Last wheel of the gear train that rolls a welding robot's forearm. It must run without play, so it works as the fixed half of a sprung pair. Its pinion has 18 teeth of module 1.25, is 22 mm wide and lies 90 mm from the wheel's axis. The loose half, 6 mm wide with the same teeth, lies on the wheel's front face. Four coil springs, 8 mm across and 20 mm long as fitted, lie half in each wheel at 64.5 mm radius and twist them apart with 25 N m. A 6 mm pin must be able to hold both halves in line during assembly. The wheel sits on a hollow steel shaft, ground to 105.09 mm outside and bored to 96 mm. Peak torque is 230 N m. It runs in grease. We can grind bores but not hardened teeth. 1,200 a year.

The 90 mm centre distance fixes the count: 2 × 90 / 1.25 − 18 = 126 teeth. I make the wheel 15 mm wide; with the 6 mm loose half that is 21 of the pinion's 22 mm.

At 230 N m the tooth force is 230 / 0.07875 = 2.9 kN. Case-hardened 16MnCr5 carries that on small teeth. They are hobbed before hardening and can't be corrected later, so each is cut 0.2 mm thin to leave room for growth. Up to 25 N m, the springs take up what play remains.

The bore is ground to 105 mm and shrunk on. The 0.09 mm of interference holds an estimated 380 N m, so no keyway cuts into the rim.

Four pockets, 4.1 mm deep, take half of each spring. They are 22 mm long and set 1 mm off centre, so each bears on one end of its spring only. Two 6 mm holes at the same radius take the setting pin.

CAD program (build123d, mm):

```python
"""Roll gear."""

import math
from collections import namedtuple
from build123d import *

STOCK = 3  # on cast faces that are machined
LEAD_IN = 0.4
PITCH = {3: 0.5, 4: 0.7, 5: 0.8, 6: 1, 8: 1.25, 10: 1.5, 12: 1.75, 16: 2}


def at(axis, level, u=0, v=0):
    """The point at that level along an axis; u and v are the other two coordinates, in the order x, y, z."""
    return Vector({"X": (level, u, v), "Y": (u, level, v), "Z": (u, v, level)}[axis[-1]])


def way(side):
    return at(side, -1 if side[0] == "-" else 1)


def seat(side, level, spot=(0, 0), turn=0):
    """A place on a face, with z toward that side."""
    return Plane(at(side, level, *spot), x_dir=at(side, 0, 1, 0), z_dir=way(side)).location * Rot(0, 0, turn)


def polar(radius, angle, about=(0, 0)):
    return about[0] + radius * math.cos(math.radians(angle)), about[1] + radius * math.sin(math.radians(angle))


def ring(count, across, start=0, about=(0, 0)):
    return [polar(across / 2, start + 360 * k / count, about) for k in range(count)]


def oblong(u0, u1, v0, v1, r=0):
    return [(u0, v0, r), (u1, v0, r), (u1, v1, r), (u0, v1, r)]


def corner_arcs(corners, inset=0):
    """Start, middle, end and signed radius of the arc at each corner (u, v, radius) of an outline moved in by inset."""
    points = [Vector(u, v) for u, v, _ in corners]
    sense = math.copysign(1, sum(a.cross(b).Z for a, b in zip(points, points[1:] + points[:1])))
    arcs = []
    for k, p in enumerate(points):
        a, b = (p - points[k - 1]).normalized(), (points[(k + 1) % len(points)] - p).normalized()
        turn = math.atan2(a.cross(b).Z, a.dot(b))
        hand = math.copysign(1, turn)
        p = p + Vector(-a.Y - b.Y, a.X + b.X) * (sense * inset / (1 + a.dot(b)))
        r = max(corners[k][2] - inset * hand * sense, 0.5) if corners[k][2] else 0
        reach = r * math.tan(abs(turn) / 2)
        arcs.append((p - a * reach, p + (b - a).normalized() * (r / math.cos(turn / 2) - r), p + b * reach, r * hand))
    return arcs


def outline(axis, level, corners, inset=0):
    arcs = [([at(axis, level, p.X, p.Y) for p in arc[:3]], arc[3]) for arc in corner_arcs(corners, inset)]
    edges = []
    for (points, r), (following, _) in zip(arcs, arcs[1:] + arcs[:1]):
        edges += [Edge.make_three_point_arc(*points)] if r else []
        edges.append(Edge.make_line(points[2], following[0]))
    return Wire(edges)


def prism(axis, low, high, corners, inset=0):
    return Solid.extrude(Face(outline(axis, low, corners, inset)), at(axis, high - low))


Cut = namedtuple("Cut", "kind name axis start end spots size cored", defaults=[0])


def faced(name, side, level, corners, stock=STOCK + 2):
    """A flat inside an outline whose corners have the cutter's radius."""
    return Cut("face", name, side[1], level + (stock if side[0] == "+" else -stock), level, corners, 2 * min(c[2] for c in corners))


def drilled(name, axis, start, end, spots, d):
    return Cut("drill", name, axis, start, end, spots, d)


def pilot_hole(cut):
    """Diameter of the drill that goes before a tap or reamer, and how much deeper it goes."""
    if cut.kind == "tap":
        return round(cut.size - PITCH[cut.size], 2), 2 * PITCH[cut.size]
    return (round(cut.size - 0.21, 1), int(cut.kind == "ream")) if cut.kind in ("ream", "jig") else (cut.size, 0)


def machine(cuts):
    """Takes the features out of the part that is being built."""
    for cut in cuts:
        if cut.kind == "face":
            add(prism(cut.axis, cut.start, cut.end, cut.spots), mode=Mode.SUBTRACT)
            continue
        r, depth = cut.size / 2, abs(cut.end - cut.start)
        wall = [(r + LEAD_IN, 0), (r, LEAD_IN), (r, depth)] if cut.kind == "bore" else [(r, 0), (r, depth)]
        if cut.kind in ("drill", "tap", "ream", "jig"):
            d, more = pilot_hole(cut)
            wall += [(d / 2, depth), (d / 2, depth + more)] if more else []
            depth += more + d / 2 * math.tan(math.radians(20))
        section = Face(Wire.make_polygon([(u, 0, -v) for u, v in [(0, 0), *wall, (0, depth)]]))
        hole, side = Solid.revolve(section, 360, Axis.Z), "+-"[cut.start < cut.end] + cut.axis
        add([seat(side, cut.start, spot) * hole for spot in cut.spots], mode=Mode.SUBTRACT)


Round = namedtuple("Round", "outside inside cuts screwed grooves", defaults=[(), (), (), ()])
Teeth = namedtuple("Teeth", "module count low high thin", defaults=[0.08])
RING_THIN = 0.2


def steps(z, *lands):
    """A stepped profile from z upward; each land is (diameter, z at its end)."""
    starts = [z] + [end for _, end in lands]
    return [point for (d, end), start in zip(lands, starts) for point in ((d, start), (d, end))]


def chamfered(profile, outward):
    """The profile with a lead-in on each square edge; outward is 1 for the outside and -1 for a bore."""
    far = -1000 * outward
    points, result = [(far, profile[0][1]), *profile, (far, profile[-1][1])], []
    for (d0, z0), (d, z), (d1, z1) in zip(points, points[1:], points[2:]):
        if z0 == z and d1 == d and (d - d0) * outward > 3 * LEAD_IN:
            result += [(d - 2 * LEAD_IN * outward, z), (d, z + LEAD_IN)]
        elif z1 == z and d0 == d and (d - d1) * outward > 3 * LEAD_IN:
            result += [(d, z - LEAD_IN), (d - 2 * LEAD_IN * outward, z)]
        else:
            result.append((d, z))
    return result


def half_section(outside, inside=()):
    bore = chamfered(inside, -1) if inside else [(0, outside[0][1]), (0, outside[-1][1])]
    return Face(Wire.make_polygon([(d / 2, 0, z) for d, z in chamfered(outside, 1) + bore[::-1]]))


def turn(shape):
    """Adds a turned body, with its grooves and holes, to the part that is being built."""
    revolve(half_section(shape.outside, shape.inside), Axis.Z)
    for root, low, high in shape.grooves:
        revolve(Face(outline("Y", 0, oblong(root / 2, root, low, high))), Axis.Z, mode=Mode.SUBTRACT)
    machine(shape.cuts)


def tip_circle(teeth):
    return teeth.module * (teeth.count + 2)


def half_gap(teeth, radius):
    """Half the angle of a 20 degree involute tooth gap at that radius."""
    pressure, pitch_r = math.radians(20), teeth.module * teeth.count / 2
    roll = math.acos(min(pitch_r * math.cos(pressure) / radius, 1))
    return (math.pi * teeth.module / 4 + teeth.thin / 2) / pitch_r + math.tan(roll) - roll - math.tan(pressure) + pressure


def hob(teeth):
    """Cuts the gaps of a spur gear; a tooth stands on +x."""
    m, count = teeth.module, teeth.count
    root, base, top = m * (count / 2 - 1.25), m * count / 2 * math.cos(math.radians(20)), m * (count / 2 + 1.1)
    flank = lambda r, side: Vector(*polar(r, 180 / count + side * math.degrees(half_gap(teeth, r))), teeth.low)
    foot = max(root, base)
    edges = [Edge.make_three_point_arc(*(flank(r, side) for r in (foot, (foot + top) / 2, top))) for side in (1, -1)]
    edges += [Edge.make_line(flank(root, side), flank(foot, side)) for side in (1, -1) if base > root]
    edges += [Edge.make_line(flank(root, 1), flank(root, -1)), Edge.make_three_point_arc(*(flank(top, side) for side in (1, 0, -1)))]
    gap = Solid.extrude(Face(Wire(edges)), (0, 0, teeth.high - teeth.low))
    with PolarLocations(0, count):
        add(gap, mode=Mode.SUBTRACT)


def key_top(servo):
    """From the shaft's axis to the top of its DIN 6885 key."""
    return servo.shaft / 2 + 0.4 * servo.key


def keyway(servo, low, high):
    return prism("Z", low, high, oblong(0, key_top(servo) + 0.2, -servo.key / 2, servo.key / 2))


ROLL_TEETH = Teeth(1.25, 126, 0, 15, RING_THIN)
SPINDLE_D = 105
SCISSOR_SPRING, SCISSOR_RADIUS = {"wire": 1.4, "outer": 8, "active_coils": 7, "free_length": 25, "fitted_length": 20}, 64.5
SETTING_HOLES = ring(2, 2 * SCISSOR_RADIUS, 45)


def spring_pockets(side, face, hand):
    """Each half's pocket bears on one end of the spring, and leaves the other 2 free."""
    half, wide, deep = SCISSOR_SPRING["fitted_length"] / 2, SCISSOR_SPRING["outer"] / 2 + 3, SCISSOR_SPRING["outer"] / 2 + 0.1
    pocket = oblong(SCISSOR_RADIUS - wide, SCISSOR_RADIUS + wide, hand - half - 1, hand + half + 1, 3)
    cuts = [drilled("fixture and setting holes", "Z", face, face - way(side).Z * (ROLL_TEETH.high + 1), SETTING_HOLES, 6)]
    for _ in range(4):
        cuts.append(faced("spring pocket", side, face - way(side).Z * deep, pocket, deep))
        pocket = [(-v, u, r) for u, v, r in pocket]
    return cuts


ROLL_GEAR = Round(steps(0, (tip_circle(ROLL_TEETH), ROLL_TEETH.high)), steps(0, (SPINDLE_D, ROLL_TEETH.high)), spring_pockets("+Z", ROLL_TEETH.high, 1))
blank = ROLL_GEAR
teeth = ROLL_TEETH
servo = None

with BuildPart() as gear:
    turn(blank)
    hob(teeth)
    if servo:
        add(keyway(servo, blank.outside[0][1], blank.outside[-1][1]), mode=Mode.SUBTRACT)

result = gear.part
```
